A drone's pusher motor bolts to its nylon tail mount through this part. Looking at the mount from behind, from the motor's axis: the motor has a flat base 24 mm across with four M3 threads on the diagonals, one pair 16 mm apart, from upper right to lower left, and the other 19 mm, from upper left to lower right. Their screws come from the mount's side, where recesses 6.2 mm wide clear the heads. The mount is 31.6 mm across and has M2 inserts 11.5 mm to the right, left and top. Three motor wires, side by side 9.2 mm wide, leave at the bottom about 13 mm below the axis. The shaft's end needs a clear 7 mm at the centre. Thrust is at most 12.5 N toward the mount, torque peaks at 0.17 N m, and the motor runs warm. Yearly need: 60.

Clamped straight to nylon, the motor's screws would loosen as the warm plastic creeps. A metal plate between the two keeps their grip metal to metal. It is laser-cut from 2 mm 6061-T6 aluminium, 31 mm across, so it stays within the mount's outline.

Four 3.4 mm holes take the motor's screws. The three M2 screws to the mount lie partly under the motor's base, so their heads must not stand proud. They get 90° countersinks, 4.6 mm wide, which are cut after the laser.

The top M2 screw has no partner below, so the right and left ones are taken to bear the peak torque alone. That puts 0.17 / 0.023 = 7.4 N sideways on each, which is little for an M2 screw, and thrust only presses the plate against the mount.

The wires take the place of a fourth screw: a slot 10 mm wide, open at the edge, starts 9.5 mm below the axis. An 8 mm centre hole clears the shaft's end.

The model, in build123d:

```python
"""Motor plate."""

from build123d import *

M2_HOLE, M3_HOLE = 2.4, 3.4  # ISO 273, medium
PLATE_D, PLATE_THICK = 31, 2  # the aluminium plate that the motor is clamped to
PLATE_PATTERN, PLATE_BORE, COUNTERSINK = 23, 8, 4.6  # three M2 to ISO 10642; room for the shaft's circlip
LEAD_SLOT = 10
LEAD_SLOT_TOP = 9.5
MOTOR_PATTERN = (16, 19)
UP = Vector(0, 0, 1)
MOTOR_HOLES = [Vector(MOTOR_PATTERN[k % 2] / 2, 0).rotate(Axis.Z, 45 + 90 * k) for k in range(4)]
PLATE_HOLES = [Vector(PLATE_PATTERN / 2, 0).rotate(Axis.Z, 90 * k) for k in range(3)]  # the leads take the fourth place

with BuildPart() as plate:
    with BuildSketch():
        Circle(PLATE_D / 2)
        with Locations((0, -LEAD_SLOT_TOP)):
            RectangleRounded(LEAD_SLOT, PLATE_D, 1.5, align=(Align.CENTER, Align.MAX), mode=Mode.SUBTRACT)
        Circle(PLATE_BORE / 2, mode=Mode.SUBTRACT)
        with Locations(*MOTOR_HOLES):
            Circle(M3_HOLE / 2, mode=Mode.SUBTRACT)
    extrude(amount=PLATE_THICK)
    with Locations(*[place + UP * PLATE_THICK for place in PLATE_HOLES]):
        CounterSinkHole(M2_HOLE / 2, COUNTERSINK / 2, counter_sink_angle=90)

result = plate.part
```
